- Leads a fixed stern tube through the sloping bottom of a small boat, and supports it outside.
- Datum (mm): x forward from the stern edge, z up from the keel line, in the shaft's upright plane.
- Shaft line: through x 140, z 42 (the propeller's middle), rising 8° forward.
- Tube: 10 mm across, from 22 to 212 along that line, measured from the propeller. The motor mount aims it, and can be shifted up to 0.75 each way off the nominal line until the tube runs free in the log; it mustn't be forced.
- Bottom: 5 thick; its inside falls from z 87.5 at x 180 through z 83 at x 205 and z 77 at x 230 to z 53 at x 330, straight from x 205 on. The slot is 120 × 18, centred at x 250, and is reached from above.
- About 5 N sideways at the tube's aft end.
- Always under water; no leak.
- 80 a year.

Shaft and bottom cross at about 21.5°, so the piece is a skewed sleeve grown into a sloping pad. Nylon powder printing makes that in one piece without a mould, and epoxy paint closes its pores.

The pad is 136 × 30 × 3.85 mm, on 0.15 mm of adhesive, and overlaps the slot by 8 mm at the ends and 6 mm at the sides for the bond inside the hull. A plug under it fills the slot with 0.4 mm of play all round.

The sleeve runs from 56 to 186 mm ahead of the propeller. Its 12 mm bore leaves 1 mm round the tube. With the tube 0.75 mm off one way and the log 0.4 mm off the other way in its slot, they would be 1.15 mm apart and touch. The log is therefore bonded first, and the mount shifted until the tube runs free in it; then the tube is cast in with epoxy through a 3 mm hole that opens inside the boat.

The sleeve is 17 mm outside. Where it hangs below the bottom, a 6 mm web ties it up and carries the side force.

CAD program (CadQuery, mm):

```python
"""Shaft log. Put in from above, it fills the slot in the bottom; its sleeve and web carry the stern tube to 34 mm from its aft end."""

import math
import cadquery as cq

GLUE = 0.15
PRINT_PLAY = 0.4  # room for a printed face
DECK_Z = 180
DECK_T = 4
HULL_T = 5
UNDER_DECK = DECK_Z - DECK_T
FRAME_T = 6
PACKING_GAP = 2
FRAME_Z = UNDER_DECK - FRAME_T
FLANGE_Z = FRAME_Z - PACKING_GAP
HULL_ROWS = [
    (0, 89, 70, 22, 103, 9), (90, 89, 86, 22, 114, 9), (155, 89, 97, 22, 122, 9), (180, 87.5, 99, 22, 125, 9),
    (205, 83, 100, 22, 128, 9), (230, 77, 101, 23, 131, 9), (330, 53, 100, 27, 140, 12), (430, 29, 88, 36, 143, 16),
    (480, 17, 74, 48, 143, 16), (505, 11, 65, 56, 143, 16), (530, 6.5, 55, 65, 143, 16), (555, 5, 50, 70, 143, 16),
    (720, 5, 50, 70, 143, 16), (790, 19, 24, 70, 138, 23), (860, 40, 9, 62, 124, 28), (930, 58, 5, 46, 101, 30),
    (1000, 76, 3, 32, 69, 27), (1060, 98, 2, 18, 41, 21), (1110, 130, 2, 10, 19, 16), (1165, 180, 1, 6, 2, 10)]
PROP_X, PROP_Z, SHAFT_TILT = 140, 42, 8
LOG_BORE = 12
FILL_HOLE = 3
LOG_X, LOG_SLOT_L, LOG_SLOT_W, LOG_PAD_L, LOG_PAD_W, LOG_PAD_T, LOG_D, LOG_ENDS, LOG_WEB = 250, 120, 18, 136, 30, 4, 17, (56, 186), 6


def sind(angle):
    return math.sin(math.radians(angle))


def cosd(angle):
    return math.cos(math.radians(angle))


def tand(angle):
    return math.tan(math.radians(angle))


def hull_row(x):
    """The hull's sizes at x, on fair curves through HULL_ROWS."""
    k = min(max(sum(row[0] <= x for row in HULL_ROWS) - 1, 0), len(HULL_ROWS) - 2)
    rates = [[(v - u) / (b[0] - a[0]) for u, v in zip(a, b)] for a, b in zip(HULL_ROWS, HULL_ROWS[1:])]
    slopes = [[2 * p * q / (p + q) if p * q > 0 else 0 for p, q in zip(rates[max(i - 1, 0)], rates[min(i, len(rates) - 1)])] for i in (k, k + 1)]
    h = HULL_ROWS[k + 1][0] - HULL_ROWS[k][0]
    t = (x - HULL_ROWS[k][0]) / h
    return [(1 + 2 * t) * (1 - t) ** 2 * a + t * (1 - t) ** 2 * h * p + t * t * (3 - 2 * t) * b + t * t * (t - 1) * h * q
            for a, b, p, q in zip(HULL_ROWS[k], HULL_ROWS[k + 1], *slopes)][1:]


def topside(x, z):
    """A point on the inside of the straight, flared side."""
    half, flare = hull_row(x)[3:]
    return cq.Vector(x, half - (FLANGE_Z - z) * tand(flare), z)


def hull_point(x, t):
    """A point inside the skin: t runs from 0 to 1 round the bilge, and on to 2 up the side."""
    keel, flat, bilge = hull_row(x)[:3]
    knuckle = topside(x, keel + bilge)
    if t > 1:
        return knuckle + (topside(x, FLANGE_Z + 40) - knuckle) * (t - 1)
    return cq.Vector(x, flat, keel) * (1 - t) ** 2 + topside(x, keel) * (2 * t * (1 - t)) + knuckle * (t * t)


def skin_point(x, t, out):
    """The point at station x that lies `out` beyond the inside of the skin."""
    at = x
    for _ in range(4):
        normal = (hull_point(at, t + 0.001) - hull_point(at, t - 0.001)).cross(hull_point(at + 1, t) - hull_point(at - 1, t)).normalized() * out
        point, at = hull_point(at, t) + normal, x - normal.x
    return cq.Vector(x, point.y, point.z)


def below_keel(out, x=LOG_X, reach=80):
    """All that lies under the hull's flat, within `reach` of x."""
    line = [skin_point(x + dx, 0, out) for dx in range(-reach, reach + 1, 10)]
    return (
        cq.Workplane("XZ")
        .spline([(p.x, p.z) for p in line])
        .lineTo(line[-1].x, -HULL_T)
        .lineTo(line[0].x, -HULL_T)
        .close()
        .extrude(reach, both=True)
    )


# Both start at the shaft's aft end: one looks forward along it, the other up from it.
SHAFT = cq.Plane((PROP_X, 0, PROP_Z), xDir=(-sind(SHAFT_TILT), 0, cosd(SHAFT_TILT)), normal=(cosd(SHAFT_TILT), 0, sind(SHAFT_TILT)))
RADIAL = cq.Plane((PROP_X, 0, PROP_Z), xDir=(cosd(SHAFT_TILT), 0, sind(SHAFT_TILT)), normal=(-sind(SHAFT_TILT), 0, cosd(SHAFT_TILT)))


def log_stopper():
    return (
        cq.Workplane("XY", origin=(LOG_X, 0, -HULL_T))
        .slot2D(LOG_SLOT_L - 2 * PRINT_PLAY, LOG_SLOT_W - 2 * PRINT_PLAY)
        .extrude(DECK_Z)
    )


def log_sleeve():
    """Its underside lies in the slot, or else on the hull's inside."""
    aft, fore = LOG_ENDS
    skin = below_keel(-GLUE).cut(log_stopper())
    return (
        cq.Workplane(SHAFT)
        .workplane(offset=aft)
        .circle(LOG_D / 2)
        .extrude(fore - aft)
        .edges("%CIRCLE")
        .chamfer(1)
        .cut(skin)
    )


aft, fore = LOG_ENDS
above_shaft = cq.Workplane(RADIAL).rect(2 * DECK_Z, 2 * DECK_Z).extrude(DECK_Z)
strut = (
    cq.Workplane("XY", origin=(LOG_X + LOG_WEB, 0, 0))
    .slot2D(LOG_SLOT_L - 4 * LOG_WEB, LOG_WEB)
    .extrude(DECK_Z)
    .intersect(above_shaft)
    .intersect(below_keel(HULL_T / 2))
)
stopper = log_stopper().cut(below_keel(HULL_T)).intersect(below_keel(-LOG_PAD_T / 2))
bore = cq.Workplane(SHAFT).circle(LOG_BORE / 2).extrude(fore)
fill_hole = cq.Workplane(RADIAL).center((aft + fore) / 2, 0).circle(FILL_HOLE / 2).extrude(2 * LOG_D)
log = (
    cq.Workplane("XY", origin=(LOG_X, 0, 0))
    .rect(LOG_PAD_L, LOG_PAD_W)
    .extrude(DECK_Z)
    .edges("|Z")
    .fillet(6)
    .intersect(below_keel(-LOG_PAD_T))
    .cut(below_keel(-GLUE))
    .union(stopper)
    .union(strut)
    .union(log_sleeve())
    .cut(bore)
    .cut(fill_hole)
)

result = log
```
